Four 18650 cells need a cradle in the metal belly of a small rover; ten cradles a year. From the pack's middle, at the height of the cells' axes, the cells (18.4 x 65 mm) lie along y at x ±9.7, with ends at y ±5 and ±70 and a 0.3 mm metal tab on every end. The tray's floor is 10.8 below. From it rise bosses 7 mm across with M3 threads at y 0 and ±78, whose tops are 4.8 below the axes. A clamp comes down from above onto a face 4.8 above the axes, held by the same screws. There is room to x ±20.7 and y ±88, but beyond y ±77 only a strip 18 mm wide is free. Cells may reach 60 C, and a hard landing puts about 40 N on the four together.

Live cell ends sit millimetres from an aluminium tray, so the cradle has to insulate, and at ten a year it is printed. ASA stays stiff at 60 C. It prints on its flat base.

Each row of cells lies in a trough on a 1.6 mm floor, with 0.35 mm of play. The sides are low, so the cells go in from above, while walls at the ends and in the middle rise to meet the clamp and keep the rows apart. The outer end walls are 2.3 mm thick.

Sockets of 7.5 mm drop over the tray's bosses. The middle one is round and places the holder; the end ones are slots with 0.6 mm of float each way, since a long print shrinks. Each socket's roof slopes up to the screw hole at about 45 degrees and prints without support.

CAD program (CadQuery, mm):

```python
"""Cell holder."""

import cadquery as cq

CLEAR = {2: 2.4, 3: 3.4, 4: 4.5, 5: 5.5}
RIM_H, FLOOR_T = 14, 2.5
TUB_H = 16
TUB_FLOOR = FLOOR_T - RIM_H - TUB_H
BOSS_TOP = TUB_FLOOR + 6
CELL_D, CELL_L, CELL_PITCH, CELL_GAP, CELL_PLAY = 18.4, 65, 19.4, 10, 0.35
PACK_W = 40
PACK_FLOOR = 1.6
PACK_END = 2.3
PACK_SCREWS = (-78, 0, 78)
PACK_SOCKET_D, PACK_LUG_W, PACK_FLOAT = 7.5, 11, 0.6  # the middle boss places the holder; at the ends it floats by more than the print shrinks
CELL_Z = TUB_FLOOR + PACK_FLOOR + CELL_D / 2
CLAMP_TOP = -2.1
CLAMP_T = 9.8
STRIP_T = 0.3
PACK_BASE = TUB_FLOOR - CELL_Z
PACK_POST = CLAMP_TOP - CLAMP_T - CELL_Z
CELL_NEAR, CELL_FAR = CELL_GAP / 2, CELL_GAP / 2 + CELL_L


def cell_rooms(lift):
    """The four cells with their tabs and their play, lifted by so much."""
    return (
        cq.Workplane("XZ", origin=(0, CELL_NEAR + CELL_L / 2, lift))
        .rarray(CELL_PITCH, 1, 2, 1)
        .circle(CELL_D / 2 + CELL_PLAY)
        .extrude(CELL_L / 2 + STRIP_T + CELL_PLAY, both=True)
        .mirror("XZ", union=True)
    )


def pack_slot(plane, y, width):
    """A hole for the pack's screw at y: round in the middle, a slot at the ends."""
    return plane.slot2D(width + 2 * PACK_FLOAT, width, 90) if y else plane.circle(width / 2)


room, boss = CELL_L + 2 * (STRIP_T + CELL_PLAY), BOSS_TOP - CELL_Z + 0.2
base = cq.Workplane("XY", origin=(0, 0, PACK_BASE))
lugs = base.slot2D(2 * (PACK_SCREWS[-1] + PACK_FLOAT) + PACK_LUG_W, PACK_LUG_W, 90).extrude(PACK_POST - PACK_BASE)
holder = (
    base.rect(PACK_W, 2 * (CELL_FAR + STRIP_T + CELL_PLAY + PACK_END))
    .extrude(PACK_POST - PACK_BASE)
    .edges("|Z")
    .fillet(2)
    .union(lugs)
)
troughs = (  # low troughs between the end walls
    cq.Workplane("XY", origin=(0, 0, -3.5))
    .rarray(1, CELL_GAP + CELL_L, 1, 2)
    .box(PACK_W, room, CELL_D, centered=(True, True, False))
)
holder = holder.cut(troughs)
holder = holder.cut(cell_rooms(CELL_PLAY))  # the cells lie on the troughs' floors
for y in PACK_SCREWS:  # each screw's hole ends in a socket for the tray's boss, under a sloping roof
    socket = pack_slot(cq.Workplane("XY", origin=(0, y, PACK_BASE)), y, PACK_SOCKET_D).extrude(boss - PACK_BASE)
    roof = pack_slot(cq.Workplane("XY", origin=(0, y, boss)), y, PACK_SOCKET_D).workplane(offset=2)
    roof = pack_slot(roof, y, CLEAR[3]).loft(ruled=True)
    hole = pack_slot(cq.Workplane("XY", origin=(0, y, boss + 2)), y, CLEAR[3]).extrude(CELL_D)
    holder = holder.cut(socket).cut(roof).cut(hole)

result = holder
```
